- Carries the 24 flat coils of a direct-drive motor and passes their heat to the plate behind.
- The plate has a central boss of 202 mm diameter and eight M4 threads on a 284 mm circle.
- Each coil covers radius 104 to 157 and is 16 high. Its opening starts at radius 113, is 35 long, and widens from 11 to 20.
- Magnets run 23 mm from the plate's face and need 1 mm of air to the coils.
- Peak torque is 68 N m; rated heat is 150 W.
- The set must pass through a 320 mm bore.
- The coils must be insulated from the plate and evenly pitched without a separate jig.
- Needed: 120 a year.

The stack fixes the thickness: 23 less 16 of coil and 1 of air leaves 6 mm. Aluminium 6061 carries the heat to the plate, and anodising insulates it from the windings.

I mill the ring from plate, 202.2 mm inside to slip over the boss and 316 mm outside to pass the bore. On the coil side stand 24 islands, 18 x 12.5 mm and 3 mm high, at radius 125. Each coil is set over one, which marks its place and gives the glue a shoulder to bear on. Neighbouring coils lie 0.8 mm apart, and the islands' width keeps that pitch without a jig: it leaves 0.4 mm at each side for glue, and no coil can slip further. Islands 7 mm wide would leave 2.8 mm, and a row of coils could slip that far before the glue sets.

Eight clearance holes at radius 142 fall inside coil openings, where there is about 18 mm of width for a 7 mm screw head. Peak torque puts only 68 / 0.142 / 8 = 60 N on each screw, which friction between the ring and the plate carries.

The model, in CadQuery:

```python
"""Coil carrier."""

import cadquery as cq

CLEARANCE = {3: 3.4, 4: 4.5, 5: 5.5, 6: 6.6, 8: 9, 10: 11, 12.7: 13.5}
LEAD_IN = 0.5
BOSS_R = 101
CARRIER_R, CARRIER_T, CARRIER_SCREW_R = 158, 6, 142
COILS = 24
ISLAND_R, ISLAND = 125, (18, 12.5, 3)

part = (
    cq.Workplane("XY")
    .circle(CARRIER_R)
    .circle(BOSS_R + 0.1)
    .extrude(-CARRIER_T)
    .faces(">Z")
    .edges(cq.selectors.RadiusNthSelector(0))
    .chamfer(LEAD_IN)
)

islands = (
    cq.Workplane("XY", origin=(0, 0, -CARRIER_T))
    .polarArray(ISLAND_R, 0, 360, COILS)
    .slot2D(*ISLAND[:2])  # each coil is placed over one, which keeps the pitch
    .extrude(-ISLAND[2])
)

carrier_screws = (
    cq.Workplane("XY")
    .polarArray(CARRIER_SCREW_R, 0, 360, 8)
    .circle(CLEARANCE[4] / 2)
    .extrude(-CARRIER_T)
)

result = part.union(islands).cut(carrier_screws)
```
